A lift's ball screw hangs from a horizontal 8 mm plate by two angular-contact bearings, each 35 mm outside and 11 high, and this part holds them under the plate. In its underside the plate has a recess 40 mm in diameter and 4 deep, with a 29 mm hole through the floor. Four M6 clearance holes lie round it at the corners of a 36 mm square. The screw is 20 mm thick just below the bearings. At the top of its travel the carriage comes to 25 mm below the plate, and from 33 mm behind the screw's axis it stands higher. If the motor stalls against the upper buffer, the screw is pulled down with 3.8 kN. Needed: 200 a year.

The housing must centre the bearings on the plate's recess and carry a downward pull. I turn it from C45, spigot and bearing seat in one chucking so they share an axis. It is blackened.

The body is 64 mm across and 21.5 high, 1 mm clear of the carriage behind it and 3 mm above it at the top of its travel; a hard stall on the buffer may close the 3 mm. The spigot has 0.03 mm of play in the recess and reaches 3.5 mm into it. The bearings stand 0.5 mm above it, so that the plate's recess can clamp their outer rings against the shoulder. The body too stops 0.5 mm short of the plate. If it lay against the plate, seat and recess would together be 18 + 4 = 22 mm deep, just the bearings' nominal height, and each bearing may be 0.12 mm lower, which would leave the rings up to 0.24 mm of play. With the gap they are 17.5 + 4 = 21.5 mm deep. Over the lowest bearings the body still stands 0.26 mm off the plate, which is there for errors in the two depths, so the screws always clamp the rings.

That shoulder is 4 mm thick with a 29 mm bore, which clears the screw. Four M6 screws from above are tightened crosswise to 3 N m, with thread locker, which gives about 2.5 kN each. Their 10 kN keep the rings clamped under the pull of 3.8 kN; they get no more, because all of it goes through the 4 mm floor of the plate's recess. With clamp and pull together the shoulder shears at no more than 13,800 / (π × 35 × 4) = 31 MPa, and each screw takes at most 2,500 + 950 = 3,450 N, or 172 MPa. Their threads are 15 mm deep and leave 5 mm of wall to the bearing seat.

The part in build123d (millimetres):

```python
"""Fixed housing, under a plate at z = 0. Spigot and body stop short, so that the plate bears on the outer rings only."""

from build123d import *

X, Y, Z = Vector(1, 0, 0), Vector(0, 1, 0), Vector(0, 0, 1)
ORIGIN = (0, 0, 0)
BOTH = FRONT, REAR = -1, 1
CUT = Mode.SUBTRACT
LEAD_IN = 0.5
PITCH = {3: 0.5, 4: 0.7, 5: 0.8, 6: 1, 8: 1.25, 10: 1.5, 16: 2}
CORE = {3: 2.5, 4: 3.3, 5: 4.2, 6: 5, 8: 6.8, 10: 8.5, 16: 14}
HOUSING_D = 64
HOUSING_BOLTS = 36
FIXED_H = 22
PILOT_D, PILOT_L, PILOT_PLAY = 40, 4, 0.03  # the plate's recess: diameter and depth, and the spigot's play in it
CLAMP_GAP = 0.5  # from spigot and body to the plate; two bearings may be 0.24 lower than 22


def at(point, way=Z, across=None):
    """A place whose z points along way and whose x points along across."""
    if across is None:
        across = Y if abs(Vector(way).X) > 0.9 else X
    return Plane(Vector(point), across, way).location


def square(side, centre=ORIGIN, u=X, v=Y):
    """The corners of a square bolt pattern."""
    return [Vector(centre) + (u * a + v * b) * (side / 2) for a in BOTH for b in BOTH]


def rods(d, points, way, length, mode=Mode.ADD):
    with Locations(*[at(p, way) for p in points]):
        Cylinder(d / 2, length, align=(Align.CENTER, Align.CENTER, Align.MIN), mode=mode)


def holes(d, points, way, depth):
    rods(d, points, way, depth, CUT)


def blind_taps(d, points, way, depth):
    """Blind threads: the tap drill goes three pitches deeper."""
    holes(d, points, way, depth)
    holes(CORE[d], points, way, depth + 3 * PITCH[d])


def turned(profile):
    """Revolves (radius, z) corners about z."""
    with BuildSketch(Plane.XZ) as half:
        Polygon(*profile, align=None)
    revolve(half.sketch, Axis.Z)


def housing(height, pilot, *bore):
    """A ring with a spigot, CLAMP_GAP below z = 0, and a seat of 35 for 7202 bearings that opens through it."""
    r = (PILOT_D - PILOT_PLAY) / 2
    turned([(HOUSING_D / 2, -height), (HOUSING_D / 2, -CLAMP_GAP), (r, -CLAMP_GAP), (r, pilot - LEAD_IN), (r - LEAD_IN, pilot), (18, pilot),
            (17.5, pilot - LEAD_IN), *bore])


with BuildPart() as p:
    housing(FIXED_H, PILOT_L - CLAMP_GAP, (17.5, PILOT_L - 22), (14.5, PILOT_L - 22), (14.5, -FIXED_H))
    blind_taps(6, square(HOUSING_BOLTS, Z * -CLAMP_GAP), -Z, 15)

result = p.part
```
